- Turns a mixer's upright mast into the level boom from which a bag and its force gauge hang.
- Datum: the floor of a socket in the mast's sleeve, on the mast's axis. The socket is 40.75 mm wide and 100 mm deep.
- Two M5 cone-point screws enter the socket at 92 mm height, at 156.6° and 246.6° round from the boom's direction. They must stop the riser from turning or lifting.
- The boom is a 40 x 1.5 mm tube. Its axis lies 186 mm above the datum, and it begins 156 mm from the mast's axis.
- Bag, gauge and hanger together bend the riser with 13 N m.
- A 4 mm gauge lead runs inside, from mast to boom, and must not chafe.
- In full view, wiped with disinfectant. 40 a year.

A single bent tube carries the load, hides the lead and leaves no corner to clean. I take the boom's own 40 x 1.5 mm tube in 304, so the two butt together and can be welded and polished as one.

Strength is ample: 13,000 N mm / 1,683 mm³ = 8 MPa. The bend's radius follows from the socket. The boom's axis is 86 mm above the socket's mouth, and the bend must not begin inside it. A radius of 80 mm, twice the tube's diameter, starts 6 mm above the mouth and suits a mandrel bend. It also leads the cable round gently. A straight run of 76 mm then reaches the boom.

Two 3.5 mm holes at 92 mm height take the screws' cone points. The points wedge into the holes' rims, so they clamp the tube and pin it at once.

The model, in CadQuery:

```python
"""Riser. It stands on the floor of the sleeve's socket; the cone points of two set screws clamp and pin it."""

from math import atan2, degrees
import cadquery as cq

BAG_X = -50                         # the plane in which the bag hangs
MAST_AT = (64, 98)
COLLAR_Z = 884
COLLAR_HEIGHT = 16
RISER_DEPTH = 100
COLLAR_SCREWS = (45, 135)
RISER_PIN_HOLE = 3.5
BOOM_D, BOOM_WALL, BOOM_Z, BOOM_R, ELBOW_RUN = 40, 1.5, 986, 80, 76
GAUGE_Y = -193
GAUGE_PLATE_T = 3


def heading(v):
    return degrees(atan2(v.y, v.x))


BOOM_REACH = cq.Vector(BAG_X, GAUGE_Y + GAUGE_PLATE_T) - cq.Vector(MAST_AT)
PIN_Z, RISER_FOOT = COLLAR_Z + COLLAR_HEIGHT / 2, COLLAR_Z + COLLAR_HEIGHT - RISER_DEPTH

RISER_LEG = BOOM_Z - BOOM_R - RISER_FOOT

path = (
    cq.Workplane("XZ")
    .lineTo(0, RISER_LEG)
    .radiusArc((BOOM_R, RISER_LEG + BOOM_R), BOOM_R)
    .lineTo(BOOM_R + ELBOW_RUN, RISER_LEG + BOOM_R)
)
riser = (
    cq.Workplane("XY")
    .circle(BOOM_D / 2)
    .circle(BOOM_D / 2 - BOOM_WALL)
    .sweep(path)
)

pin_hole = (
    cq.Workplane("YZ", origin=(BOOM_D / 2, 0, PIN_Z - RISER_FOOT))
    .circle(RISER_PIN_HOLE / 2)
    .extrude(-10)
)
for turn in COLLAR_SCREWS:
    riser = riser.cut(pin_hole.rotate((0, 0, 0), (0, 0, 1), turn - heading(BOOM_REACH)))

result = riser
```
